This gear turns the drive of a toy-sized gearbox through a right angle: it takes 9,600 rpm from the motor's pinion and must drive an idler at 738 rpm. It runs on a fixed 1.5 mm steel pin. Measured from the pin's axis and the gearbox's inner face, the pinion (8 teeth, module 0.5, 5.3 mm over its tips) lies radially at z 8.8, from 5.8 to 10.3 mm out. The idler has 36 teeth with a profile shift of −0.45; its axis is 11.17 mm away and its teeth span z 7.5 to 9.8. A fixed ring, 6.4 to 8.4 mm across, offers support at z 4.58. The next gear on the pin starts at z 10.4, and a boss beside the idler limits the radius to 7.35 mm. Stall torque is 0.0053 N·m. It is greased, and 20,000 are needed a year.

The spacing leaves 9 teeth to meet the idler's 36, so this gear must turn at about 2,950 rpm. Against the motor's 8 teeth at 9,600 rpm, that means 26 crown teeth. I mould both sets in one piece in acetal; both sets of teeth and the bore draw out along the axis.

The crown teeth stand between radii of 6.3 and 7 mm and are 1.05 mm high, which keeps them 0.45 mm under the idler. At stall one tooth takes 5.3 / 6.65 = 0.8 N at most, about 5 MPa at its foot.

Nine teeth would be badly undercut as standard, so a shift of +0.45 thickens their feet and matches the idler's −0.45. That leaves 1 mm of wall round the 1.62 mm bore.

The pinion pushes the rim down at one side. The flat underside at z 4.6 rests on the support ring, so the gear cannot sink, and tips too little to leave the mesh. The rim's radius is 7.05 mm, 0.3 inside the limit.

CAD program (CadQuery, mm):

```python
"""Crown gear."""

import math
import cadquery as cq

MODULE, PRESSURE_ANGLE, BACKLASH = 0.5, 20, 0.08
CROWN_TEETH = 26
CROWN_PINION = (9, 0.45)
GEAR_BORE = 1.62
CROWN_Z = (4.6, 6, 7.05, 10.3)  # underside, foot and top of the crown teeth, top of the pinion
CROWN_TOOTH = ((6.3, 0.96, 0.43), (7, 1.51, 0.33))  # radius, and width at foot and top, at both ends of a tooth
CROWN_D = 2 * CROWN_TOOTH[-1][0] + 0.1
LEAD_IN = 0.3


def gear_outline(gear, z):
    """Involute spur teeth; the first stands on x."""
    teeth, shift = gear
    angle, pitch_r = math.radians(PRESSURE_ANGLE), MODULE * teeth / 2
    base_r, root_r = pitch_r * math.cos(angle), pitch_r - MODULE * (1.25 - shift)
    tip_r = pitch_r + MODULE * (shift + 0.8)  # the smallest pinions are cropped
    half_tooth = (MODULE * (math.pi / 2 + 2 * shift * math.tan(angle)) - BACKLASH / 2) / (2 * pitch_r)

    def flank(r, k, side):
        roll = math.acos(min(1, base_r / r))
        half = half_tooth + math.tan(angle) - angle - math.tan(roll) + roll
        a = 2 * math.pi * k / teeth + side * half
        return (r * math.cos(a), r * math.sin(a))

    mid_r = (base_r + tip_r) / 2
    outline = cq.Workplane("XY", origin=(0, 0, z)).moveTo(*flank(root_r, 0, -1))
    for k in range(teeth):
        outline = (
            outline.lineTo(*flank(base_r, k, -1))
            .threePointArc(flank(mid_r, k, -1), flank(tip_r, k, -1))
            .lineTo(*flank(tip_r, k, 1))
            .threePointArc(flank(mid_r, k, 1), flank(base_r, k, 1))
            .lineTo(*flank(root_r, k, 1))
        )
        if k < teeth - 1:
            outline = outline.lineTo(*flank(root_r, k + 1, -1))
    return outline.close()


under, foot, top, end = CROWN_Z


def tooth_section(root, tip):
    return [(-root / 2, foot), (root / 2, foot), (tip / 2, top), (-tip / 2, top)]


(inner_r, *inner_widths), (outer_r, *outer_widths) = CROWN_TOOTH
tooth = (
    cq.Workplane("YZ", origin=(inner_r, 0, 0))
    .polyline(tooth_section(*inner_widths))
    .close()
    .workplane(offset=outer_r - inner_r)
    .polyline(tooth_section(*outer_widths))
    .close()
    .loft()
)
teeth = (
    cq.Workplane("XY")
    .polarArray(0, 0, 360, CROWN_TEETH)
    .eachpoint(lambda loc: tooth.val().moved(loc))
)

gear = (
    cq.Workplane("XY", origin=(0, 0, under))
    .circle(CROWN_D / 2)
    .extrude(foot - under)
    .union(teeth)
    .union(gear_outline(CROWN_PINION, foot).extrude(end - foot))
    .faces("<Z")
    .workplane(origin=(0, 0, under))
    .hole(GEAR_BORE)
)

result = gear.faces("<Z").edges(cq.selectors.RadiusNthSelector(0)).chamfer(LEAD_IN)
```
